Under the table's deck we hang either a sensor distribution box (200 g) or a valve manifold (380 g). Please design what carries them; one design must serve both.

Datum: the deck's underside, with y = 0 at the device's middle. The deck offers three holes for M5 x 12 screws from above, in line at y = -88, 11 and 111 mm; 9 mm of each screw projects below. Either device has a flange 142 mm long and 30 mm high, with two 4.5 mm holes at y = ±65. Those holes must lie 24 mm below the deck, with the flange upright and parallel to the screw line.

On the side away from the device, 16 mm posts pass 28 mm from the screw line, centre to centre. Cables plug in from below and get tugged by hand. Two per table, 30 a year.

Both devices have the same flange, so a plain rectangular bar is enough: its top meets the deck and its side meets the flange. I saw it from aluminium flat, 15 x 40 mm and 217 mm long, which ends 9 mm beyond the outer deck screws.

The 40 mm height backs the whole flange, which reaches from 9 to 39 mm below the deck. The 15 mm width leaves 12.5 mm to the posts and good walls round the M5 threads. These are 11 mm deep for the 9 mm of screw.

The two M4 threads for the device go right through the side, so they are easy to tap and clear of chips. They lie 23 mm or more from the deck screws along the bar, so the holes do not meet. The manifold weighs under 4 N; tugs on cables decide the stiffness, and a solid bar has plenty. All holes are made in one jig.

The part in FreeCAD (millimetres):

```python
"""Carrier bar. Hangs under a deck plate and carries the sensor box or the valves.
Here z = 0 is the deck's top; its underside, the brief's datum, is z = -8."""

import FreeCAD as App
import Part
from FreeCAD import Vector

X = Vector(1, 0, 0)
Z = Vector(0, 0, 1)
PITCH = {3: 0.5, 4: 0.7, 5: 0.8, 10: 1.5}
DRILL_POINT = 0.3  # height of a 118 degree point, in diameters
DECK_T = 8
CARRIER_SCREW_Y = (-88, 11, 111)
CARRIER_W = 15
CARRIER_H = 40
DEVICE_Y = (-65, 65)


def span(x, y, z):
    """A block between two values of x, y and z."""
    return Part.makeBox(x[1] - x[0], y[1] - y[0], z[1] - z[0], Vector(x[0], y[0], z[0]))


def across(width):
    return -width / 2, width / 2


def tapped(shape, points, way, m, depth, through=False):
    pitch = PITCH[m]
    core, deep = round(m - pitch, 2), depth + 3 * pitch
    for point in points:
        at = Vector(*point)
        shape = shape.cut(Part.makeCylinder(m / 2, depth, at, way))
        if not through:
            shape = shape.cut(Part.makeCylinder(core / 2, deep, at, way))
            shape = shape.cut(Part.makeCone(core / 2, 0, DRILL_POINT * core, at + way * deep, way))
    return shape


DEVICE_Z = -DECK_T - CARRIER_H / 2 - 4

p = span(across(CARRIER_W), (CARRIER_SCREW_Y[0] - 9, CARRIER_SCREW_Y[-1] + 9), (-DECK_T - CARRIER_H, -DECK_T))
p = tapped(p, [(0, y, -DECK_T) for y in CARRIER_SCREW_Y], -Z, 5, 11)
p = tapped(p, [(-CARRIER_W / 2, y, DEVICE_Z) for y in DEVICE_Y], X, 4, CARRIER_W, True)

result = p.removeSplitter()
Part.show(result)
```
